The far end of a water-filled rotating copper tube needs a closure that also carries it in its bearing. Take the tube's end face as datum, outward positive.

- Tube: 165 mm outside, bore 125 H7 with a 4 mm lead-in. Six M6 threads on a 145 mm circle; screw heads and washers stand 7.6 mm high. The end face has vent grooves.
- Bearing: bore 50 mm, from +26 to +49 mm. The tube grows 3 mm towards it, and the closure must slide. Room ends at +70 mm.
- Plastic bush, 40.1 mm across, pressed in from −22 to +8 mm. It receives a fixed 25 mm pin ending at +6 ± 2 mm, which may arrive 13 mm off axis. The pin's bar ends at −50 mm.

Water inside at 6 bar against vacuum pushes outward with 8.6 kN; the bearing carries 1.6 kN. Magnets work nearby. It must come off at every tube change and be used again. Make 400 a year.

Water, nearby magnets and a sliding journal call for 316L stainless, turned from bar. Plug, groove, seat and socket are cut in one chucking so that they share an axis.

The plug is 124.9 mm across and 35 mm long and takes the radial load if the clamped seat slips, which spares the screws. Its groove, 118.8 mm across and 5 mm wide, holds a 118 × 4 O-ring at 22% squeeze. It starts 21 mm from the plug's end, so the bore guides the cap before the rubber enters.

The plate is 160 mm by 12 mm, with six 6.6 mm holes. Between them are three M6 threads in which the cap's own screws push it off.

The journal is 49.98 mm, to slide in the bearing, and reaches +57 mm. With the tube grown by 3 mm, the screw heads still stop 3.4 mm short of the bearing.

The 40 mm socket opens through a 30° funnel to 55 mm, which catches the pin 15 mm off axis. A recess 2 mm deep behind the bush leaves room for the pin's end.

CAD program (build123d, mm):

```python
"""End cap."""

from math import radians, tan
from build123d import *

BORE = 125  # the tube's bore, which takes the plug
EDGE = 0.5
CHAMFER = 1
BOLTS = 6
SCREW_D = 6
GROOVE_D = 118.8
GROOVE_W = 5
GROOVE_LAND = 21  # plug's end to groove: the bore carries the cap before the O-ring enters
CAP_D = 160
CAP_T = 12
CAP_CIRCLE = 145
CAP_HOLE = 6.6  # ISO 273 medium clearance for M6
JACKS = 3  # M6 threads in which the cap's own screws push it off
JACK_ANGLE = 180 / BOLTS
PLUG_D = BORE - 0.1
PLUG_L = 35
BEARING_BORE = 50  # the coater's outboard bearing, up to 23 wide
JOURNAL_D = BEARING_BORE - 0.02  # slides in the inner ring as the tube grows by 3
JOURNAL_L = 45
JOURNAL_FILLET = 5
FUNNEL_ANGLE = 30  # plug and bush lead the magnet bar's pin in from 15 off the axis
FUNNEL_DEPTH = 13
SOCKET_D = 40
SUMP_D = 36  # room for the end of the magnet bar's pin
SUMP_L = 2
BUSH_L = 30
FUNNEL_SLOPE = tan(radians(FUNNEL_ANGLE))
FUNNEL_D = SOCKET_D + 2 * FUNNEL_DEPTH * FUNNEL_SLOPE
SOCKET_DEPTH = FUNNEL_DEPTH + BUSH_L
SUMP_DEPTH = SOCKET_DEPTH + SUMP_L
GROOVE_Z = -PLUG_L + GROOVE_LAND + GROOVE_W / 2
UP = (Align.CENTER, Align.CENTER, Align.MIN)
DOWN = (Align.CENTER, Align.CENTER, Align.MAX)


def rim(piece, diameter, z):
    """The circular edge of that diameter at that height."""
    circles = piece.edges().filter_by(GeomType.CIRCLE).filter_by_position(Axis.Z, z - 0.01, z + 0.01)
    return circles.filter_by(lambda edge: abs(2 * edge.radius - diameter) < 0.01)


with BuildPart() as cap:
    Cylinder(CAP_D / 2, CAP_T, align=UP)
    Cylinder(PLUG_D / 2, PLUG_L, align=DOWN)
    with Locations((0, 0, CAP_T)):
        Cylinder(JOURNAL_D / 2, JOURNAL_L, align=UP)
    with BuildSketch(Plane.XY.offset(GROOVE_Z)):
        Circle(CAP_D / 2)
        Circle(GROOVE_D / 2, mode=Mode.SUBTRACT)
    extrude(amount=GROOVE_W / 2, both=True, mode=Mode.SUBTRACT)
    with Locations((0, 0, -PLUG_L)):
        Cylinder(SUMP_D / 2, SUMP_DEPTH, align=UP, mode=Mode.SUBTRACT)
        Cylinder(SOCKET_D / 2, SOCKET_DEPTH, align=UP, mode=Mode.SUBTRACT)
        Cone(FUNNEL_D / 2, SOCKET_D / 2, FUNNEL_DEPTH, align=UP, mode=Mode.SUBTRACT)
    fillet(rim(cap, JOURNAL_D, CAP_T), JOURNAL_FILLET)
    chamfer(rim(cap, PLUG_D, -PLUG_L) + rim(cap, JOURNAL_D, CAP_T + JOURNAL_L), CHAMFER)
    chamfer(rim(cap, CAP_D, 0) + rim(cap, CAP_D, CAP_T), EDGE)
    with PolarLocations(CAP_CIRCLE / 2, BOLTS):
        Hole(CAP_HOLE / 2)
    with PolarLocations(CAP_CIRCLE / 2, JACKS, JACK_ANGLE):
        Hole(SCREW_D / 2)

result = cap.part
```
